The lid of a drone's power box has to keep out hose water along the front and rear walls. Other seals look after the sides.

Each wall's top edge is flat, 3 mm thick and 138 mm long. The lid's flat underside comes down to 2 mm above it and no further, because it stops on four 9 mm round columns. Taking the middle of a wall as zero, the columns stand at ±72.5 mm, with their centres 4.5 mm in from the wall's outer face.

Box and lid are printed nylon, so neither surface is perfectly even. Four small screws close the lid, and it is opened for service. Two per box, 200 a year.

Four small screws can't press a hard seal flat on printed nylon, so the seal is closed-cell foam, which follows uneven surfaces at low force and doesn't soak up water.

It is 3 mm thick in a gap of 2 mm. The columns fix that squeeze at one third, however hard the screws are turned, so the foam isn't crushed at each closing.

The strip is 3 mm wide, the full width of the wall's edge. It is 136 mm long, 1 mm short of the wall at each end. At full length its inner corners would run into the columns and hold the lid up.

A straight strip needs no tool: it is laser-cut from sheet, and the same piece serves front and rear.

CAD program (CadQuery, mm):

```python
"""Box gasket."""

import cadquery as cq

BOX_X = 69
BOX_END = 3
BOX_GASKET_T = 3

result = cq.Workplane("XY").box(
    2 * (BOX_X - 1), BOX_END, BOX_GASKET_T, centered=(True, True, False)
)
```
